A line worker draws the fuse cartridge of a 7,200 V transformer out of its sloping bore with an insulated stick, pulling with up to 100 N, and an insulating link is needed between the cartridge and the metal stem at the top. Measured from the face of the cartridge's upper ferrule, which is threaded M12 for 18 mm, the stem seats at 193 mm and has an M8 end 18 mm long; between them the bore narrows to 20 mm, and cold mineral oil stands 100 mm up it. Air, and gas from a blown fuse, come up through the middle of the ferrule and must escape below the oil's surface; we build 1,200 a year.

The link must insulate, take a pull in hot oil and let gas out. Pultruded glass-resin bar does this: its fibres run along the pull, and it only needs turning and drilling.

The body is 18 mm thick, which leaves 1 mm all round in the narrowest part of the bore. The lower end is threaded M12 for 17 mm, a little less than the ferrule's depth, so that the shoulder seats. The upper end is tapped M8, 20 mm deep.

A 4 mm hole runs 29 mm up from the lower end and meets a 3 mm cross hole 8 mm above the ferrule. The cross hole's two mouths, 14 mm² together, exceed the 12.6 mm² that feeds them, and they lie far below the oil's surface. About 155 mm of solid rod remains between the two end holes.

The smallest section is the drilled M12 root, about 59 mm², and 100 / 59 = 1.7 N/mm² is little for it. The threads are the weaker place, as they shear along the fibres, where only resin holds them. With 12 mm of full M12 thread, and half of its root's surface counted, π × 9.55 × 12 / 2 = 180 mm² and 100 / 180 = 0.6 N/mm², against some 20 N/mm² that the resin bears; the M8 thread comes out about the same.

The model, in build123d:

```python
"""Holder rod. Its drilled end lets air and the arc's gas out of the cartridge, under the oil.
z runs up the bore; the ferrule's face lies at z = -158."""

from build123d import *

UNC_3_8 = (9.5, 25.4 / 16)
UNC_1_2 = (12.7, 25.4 / 13)
TAP_DRILLS = {UNC_3_8: 8, UNC_1_2: 10.8}
M8 = (8, 1.25)
M12 = (12, 1.75)
FUSE_MOUTH = 58
FERRULE_TOP = -158
FERRULE_THREAD = 18
PLUG_VENT = 4
ROD_VENT_Z = FERRULE_TOP + 8
LINK_PORT_D = 3
SEAL_L = 18
ROD_D, STEM_COLLAR, STEM_THREAD = 18, 5, 18
ROD_TOP = FUSE_MOUTH - SEAL_L - STEM_COLLAR


def threaded(thread, tip, shoulder):
    """The outline of a threaded end: the chamfer at its tip and the relief at its shoulder."""
    r, pitch = thread[0] / 2, thread[1]
    root, way = round(r - 0.7 * pitch, 2), 1 if shoulder > tip else -1
    relief = shoulder - way * round(1.6 * pitch, 1)
    return [(root, tip), (r, tip + way * (r - root)), (r, relief - way * (r - root)), (root, relief), (root, shoulder)]


def half_section(*points):
    """A turned piece's outline as (radius, z)."""
    with BuildSketch(Plane.XZ) as section:
        Polygon(*points, align=None)
    return section.sketch


def drilled_hole(d, depth):
    """What a twist drill takes out, from z = 0 upward."""
    with BuildPart() as hole:
        revolve(half_section((0, 0), (d / 2, 0), (d / 2, depth), (0, depth + 0.3 * d)), Axis.Z)
    return hole.part


def tap_drill(thread):
    return TAP_DRILLS.get(thread, round(thread[0] - thread[1], 1))


r, end = ROD_D / 2, FERRULE_TOP - FERRULE_THREAD + 1
with BuildPart() as rod:
    revolve(half_section((0, end), *threaded(M12, end, FERRULE_TOP), (r - 0.5, FERRULE_TOP), (r, FERRULE_TOP + 0.5), (r, ROD_TOP - 0.5), (r - 0.5, ROD_TOP),
                         (0, ROD_TOP)), Axis.Z)
    with Locations((0, 0, ROD_TOP)):
        Hole(M8[0] / 2, STEM_THREAD + 2)
        Hole(tap_drill(M8) / 2, STEM_THREAD + 6)
    with Locations((0, 0, end)):
        add(drilled_hole(PLUG_VENT, ROD_VENT_Z + PLUG_VENT - end), mode=Mode.SUBTRACT)
    with Locations(Plane((0, 0, ROD_VENT_Z), z_dir=(0, 1, 0))):
        Hole(LINK_PORT_D / 2)

result = rod.part
```
